A steel junction box on a welding machine holds a circuit board, a battery and open terminals, and grinding dust must stay out of it. This piece seals the lid. The box's front is a flat frame, 175 mm wide and 87 high, with 6 mm radii at the two upper corners and a land 12 mm wide round the opening. The lid is flat 3 mm steel of the same outline. Four M4 screws, 10 mm long, hold it, each 7 mm in from two edges, and thread into the 5 mm frame. The lid is opened now and then to change the battery. The need is 150 a year.

Dust, not pressure, is the enemy here, so the seal can be soft. Closed-cell foam fills small steps and needs little force, which suits a thin lid with a screw only at each corner.

It is 3 mm thick and is squeezed to 2. At that gap the 10 mm screw passes 3 mm of lid and 2 of foam, and has 5 mm left, the frame's full thickness. Thicker foam at the same squeeze would cost thread.

The outline and the 12 mm land match the frame, so nothing hangs into the opening or out past the lid. The screws pass through 4.5 mm holes in the corners, and these keep the ring in place while the lid is on. The screws come out with the lid, and then nothing holds the ring as drawn, so the foam must be bought with adhesive on one face and stuck to the frame.

A laser cuts it in one piece. At this number a cutting die would hardly pay, and a ring without joints has no gap for dust.

CAD program (CadQuery, mm):

```python
"""Box gasket. Seen from the lid, the origin lies 143 mm above its top edge and 130 mm right of its left edge; y points up, and z from the frame to the lid."""

import cadquery as cq

CLEAR = {3: 3.4, 4: 4.5, 5: 5.5, 6: 6.6, 8: 9, 10: 11, 12: 13.5}  # ISO 273 medium


def grid(xs, ys):
    return [(x, y) for y in ys for x in xs]


COVER_DROP = 235  # the box's underside, below the origin
PLATE_T = 5
PLATE_R = 5
PLATE_FROM = -130
PLATE_TO = 45
PLATE_H = 92
BOX_T = 3
FRAME_W = 12
GASKET_T = 3
LID_BOLT_M = 4
LID_BOLT_SPOTS = grid([-123, 38], [-223, -150])

PLATE_TOP = PLATE_H - COVER_DROP
LEG_TOP = PLATE_T - COVER_DROP

thickness = GASKET_T
hole = CLEAR[LID_BOLT_M]

width = PLATE_TO - PLATE_FROM
height = PLATE_TOP - LEG_TOP
middle = ((PLATE_FROM + PLATE_TO) / 2, (LEG_TOP + PLATE_TOP) / 2, 0)

box_opening = (
    cq.Workplane("XY", origin=middle)
    .rect(width - 2 * FRAME_W, height - 2 * FRAME_W)
    .extrude(thickness)
    .edges("|Z")
    .fillet(PLATE_R)
)

bolt_holes = cq.Workplane("XY").pushPoints(LID_BOLT_SPOTS).circle(hole / 2).extrude(thickness)

front = (
    cq.Workplane("XY", origin=middle)
    .rect(width, height)
    .extrude(thickness)
    .edges("|Z and >Y")
    .fillet(2 * BOX_T)
    .cut(box_opening)
    .cut(bolt_holes)
)

result = front
```
